Holds a round lamp on the inner face of an underwater vehicle's side plate. The lamp's axis runs parallel to the plate, 23 mm from its face, and the lamp offers a smooth band of 30 mm diameter and 21 mm length to grip. The plate is 10 mm thick and has two 4.5 mm holes, 19 mm to either side of the axis; tools reach them only from the plate's outer side. It must let the lamp slide and turn until tightened, then hold its 0.1 kg through shocks of 3 g, in salt water. One hundred a year are wanted.

Since only the plate's outer side can be reached, the same screws should fix the clamp and grip the lamp. The piece is a block with a 30.1 mm bore and a flat foot. On one side a 2 mm slit opens the bore outward, 12 mm from the axis. The screw on that side crosses the slit and draws it shut; the other simply fastens the foot.

Both are M4 × 30. After the 10 mm plate they reach 20 mm into the block and fill 8 mm inserts that lie beyond the slit. Closing the bore onto the lamp takes only about 0.3 mm of the slit.

The clamp is 16 mm wide, inside the 21 mm band, and its back is rounded to 23.5 mm radius. With loads of a few newtons and 100 pieces a year, printed PA12 suits: it bends at the slit without cracking and does not corrode the anodised lamp.

The model, in OpenSCAD:

```openscad
// Lamp clamp.

$fn = 192;

SIDES = [-1, 1];  // to either side of the lamp's axis
CLEAR_M4 = 4.5;
INNER = 180;
LAMP_D = 30;
LAMP_L = 64;
LAMP_X = 157;
CLAMP_W = 16;
CLAMP_R = 23.5;
CLAMP_SCREW = 19;
CLAMP_SLIT = 12;
POCKET_R = 24.5;

CHAMFER = 0.6;
foot = INNER - LAMP_X;
eps = 0.01;

// A flat foot at +x, rounded about the lamp at -x.
module outline() {
    polygon(concat(
        [[foot, -CLAMP_R], [foot, CLAMP_R]],
        [for (i = [0 : $fn / 2])
            let (a = 90 + i * 360 / $fn)
            CLAMP_R * [cos(a), sin(a)]]
    ));
}

module body() {
    hull() {
        linear_extrude(CLAMP_W - 2 * CHAMFER, center = true)
            outline();
        linear_extrude(CLAMP_W, center = true)
            offset(delta = -CHAMFER) outline();
    }
}

// The lamp's bore, chamfered at both ends.
module lamp_bore() {
    r = LAMP_D / 2 + 0.05;
    cylinder(h = CLAMP_W + 2, r = r, center = true);
    for (m = [0, 1])
        mirror([0, 0, m])
            translate([0, 0, CLAMP_W / 2 - CHAMFER])
                cylinder(h = CHAMFER + eps, r1 = r, r2 = r + CHAMFER + eps);
}

// A cylinder along x, from x0 to x1.
module bore(d, x0, x1) {
    translate([x0, 0, 0])
        rotate([90, 0, 90])
            cylinder(h = x1 - x0, d = d);
}

// Makes a collar of the piece: the screw that crosses the slit draws it shut.
module clamp_slit_and_screws() {
    translate([CLAMP_SLIT, -POCKET_R, -LAMP_L])
        cube([2, POCKET_R, 2 * LAMP_L]);
    for (s = SIDES)
        translate([0, s * CLAMP_SCREW, 0]) {
            bore(CLEAR_M4, 0, foot + eps);
            bore(5, 0, CLAMP_SLIT - 1);  // M4 inserts
            bore(5.6, -POCKET_R, CLAMP_SLIT - 9);
        }
}

difference() {
    body();
    lamp_bore();
    clamp_slit_and_screws();
}
```
